A motor in a sealed housing turns a pump outside it, under water. The housing is lifted straight up, across the shafts, for service, and the drive must part and meet again without tools. Design the motor's half.

Distances run from the housing's outer face along the common axis. The motor's shaft is 1.96 mm across and ends at 4.5 mm; from 1 mm to its end it has a flat, 0.7 mm from the axis. The pump's half carries one round lug, 3 mm across, on a 6.5 mm radius. The lug reaches from 5.9 to 8.9 mm, where that half's body begins. You have a 12 mm radius round the axis as far as 4.8 mm. From there the pump's inlet hood slopes up from below, and leaves 9.6 mm at 8.9 mm.

It runs at 4,600 rpm with 9 mN m, and with 38 mN m when the pump jams. We need ten a year.

Two lugs would form a pocket that catches the other half on its way up or down. This crank has a single round lug, 3 mm across and 3 mm long, on the same 6.5 mm radius. It slips past its partner or pushes it aside, unless one lands squarely on the other.

A jam puts 38 / 6.5 = 5.8 N on the lug. Even at its tip that bends the root with only 5.8 × 3 / 2.65 = 7 MPa. Acetal carries this easily, slides well when wet and doesn't corrode. The blank is turned and reamed to 2 mm, and arm and lug are milled.

The hub is 10 mm across, so an M2 × 4 set screw on the shaft's flat stays inside it. The screw sits roughly opposite the lug and helps to balance it. The body is 5 mm long. Set 0.5 mm off the housing, it leaves 0.4 mm between each lug and the facing crank.

The part in FreeCAD (millimetres):

```python
"""Coupling dog. z = 0 is its end toward the housing, 0.5 mm off the housing's outer face; +Z points to the pump."""

import FreeCAD as App
import Part
from FreeCAD import Vector
from math import acos, asin, cos, degrees, sin

HUB_D = 10
SHAFT_BORE = 2
SET_SCREW = (2, 4)
COUPLING_L = 5
COUPLING_ARM_T = 1.5
COUPLING_LUG = (3, 3)
COUPLING_LUG_R = 6.5
COUPLING_LUG_ANGLE = 180 - degrees(asin(COUPLING_LUG[0] / 2 / COUPLING_LUG_R))  # across from the set screw, which balances it


def set_screw_hole(z, radius=HUB_D / 2):
    """M2, from +X to the bore."""
    return Part.makeCylinder(SET_SCREW[0] / 2, radius + 1, Vector(0, 0, z), Vector(1, 0, 0))


def crank_outline():
    """The hub, drawn out to the lug."""
    hub, lug = HUB_D / 2, COUPLING_LUG[0] / 2
    slant = acos((hub - lug) / COUPLING_LUG_R)
    a, b, c, d = [
        Vector(x + r * cos(slant), side * r * sin(slant), 0)
        for x, r, side in ((0, hub, -1), (COUPLING_LUG_R, lug, -1), (COUPLING_LUG_R, lug, 1), (0, hub, 1))
    ]
    wire = Part.Wire([
        Part.LineSegment(a, b).toShape(),
        Part.Arc(b, Vector(COUPLING_LUG_R + lug, 0, 0), c).toShape(),
        Part.LineSegment(c, d).toShape(),
        Part.Arc(d, Vector(-hub, 0, 0), a).toShape(),
    ])
    return Part.Face(wire).rotated(Vector(0, 0, 0), Vector(0, 0, 1), COUPLING_LUG_ANGLE)


outline = crank_outline()
crank = Part.makeCylinder(HUB_D / 2, COUPLING_L - COUPLING_ARM_T)
crank = crank.makeChamfer(0.3, [e for e in crank.Edges if e.CenterOfMass.z < 0.001])

arm = outline.translated(Vector(0, 0, COUPLING_L)).extrude(Vector(0, 0, -COUPLING_ARM_T))
crank = crank.fuse(arm).removeSplitter()

lug = Part.makeCylinder(COUPLING_LUG[0] / 2, COUPLING_LUG[1], Vector(COUPLING_LUG_R, 0, COUPLING_L))
lug = lug.rotated(Vector(0, 0, 0), Vector(0, 0, 1), COUPLING_LUG_ANGLE)
crank = crank.fuse(lug).removeSplitter()

crank = crank.cut(Part.makeCylinder(SHAFT_BORE / 2, COUPLING_L))
crank = crank.cut(set_screw_hole(COUPLING_L / 2))

result = crank.removeSplitter()
Part.show(result)
```
